Two AA cells lie side by side in a toy's battery bay, and at the wired end each needs a contact with a place to solder its lead (AWG 22, up to 2.1 A); one and the same piece must touch a plus pole or carry the minus pole's coil spring, 5 mm outside and of 0.45 mm wire. Measured from the bay's floor and the cell's axis, which lies 7.2 mm above it, the contact slides down into a 1.2 mm gap between the end wall and two ribs that leave 9.8 mm clear between them; it has at least 6.8 mm to each side of the axis and 15.2 mm of height. A slot of 3.1 by 1.1 mm, centred 5.25 mm to one side, leads through the 1.6 mm floor to the wiring, and 200,000 contacts are needed a year.

A flat plate with one raised button does both jobs, and it can be stamped from 0.3 mm DC01 strip in one tool. Nickel plating keeps the contact clean and lets it take solder.

The plate is 13 by 15 mm. That is wide enough to be caught behind both ribs, while the button passes between them. The button is a cone 1.2 mm high, 1.5 mm across at its top for the plus pole. Its base is 3.9 mm, and the spring is 4.1 mm inside, so the same button centres the spring on the other contact.

A lug 2.5 mm wide and 4.5 mm long goes through the floor and stands 2.9 mm out below. Its 1.2 mm hole begins 1 mm under the floor, so the lead can be hooked in and soldered with the iron clear of the plastic.

CAD program (CadQuery, mm):

```python
"""Battery terminal."""

import cadquery as cq

FIT = 0.05  # a side, between pieces that are set in each other
BAY_FLOOR = -17
CELL_D = 14.3
CELL_Z = BAY_FLOOR - CELL_D / 2 - FIT
CONTACT_T, CONTACT_W, CONTACT_H = 0.3, 13, 15
BUTTON_D, BUTTON_H = 1.5, 1.2  # for the plus pole; at the minus pole it seats the spring
BUTTON_Y = BAY_FLOOR - CELL_Z
LUG_W, LUG_L, LUG_HOLE = 2.5, 4.5, (1.2, 1.3)  # the hole's diameter, and its distance from the end


def contact_outline(buttons, lug):
    """The flat plate, its foot on X."""
    x0, x1 = buttons[0] - CONTACT_W / 2, buttons[-1] + CONTACT_W / 2
    end = [(x1 - LUG_W, 0), (x1 - LUG_W, -LUG_L), (x1, -LUG_L)] if lug else [(x1, 0)]
    return [(x0, 0), *end, (x1, CONTACT_H), (x0, CONTACT_H)]


buttons = [0]
lug = True

plate = cq.Workplane("XY").polyline(contact_outline(buttons, lug)).close()
if lug:
    plate = plate.moveTo(
        buttons[-1] + (CONTACT_W - LUG_W) / 2, LUG_HOLE[1] - LUG_L
    ).circle(LUG_HOLE[0] / 2)
plate = plate.extrude(CONTACT_T)

cone = cq.Solid.makeCone(BUTTON_D / 2 + BUTTON_H, BUTTON_D / 2, BUTTON_H)
cones = (
    cq.Workplane("XY")
    .pushPoints([(x, BUTTON_Y) for x in buttons])
    .eachpoint(lambda loc: cone.moved(loc))
)

result = plate.union(cones.translate((0, 0, CONTACT_T))).cut(cones)
```
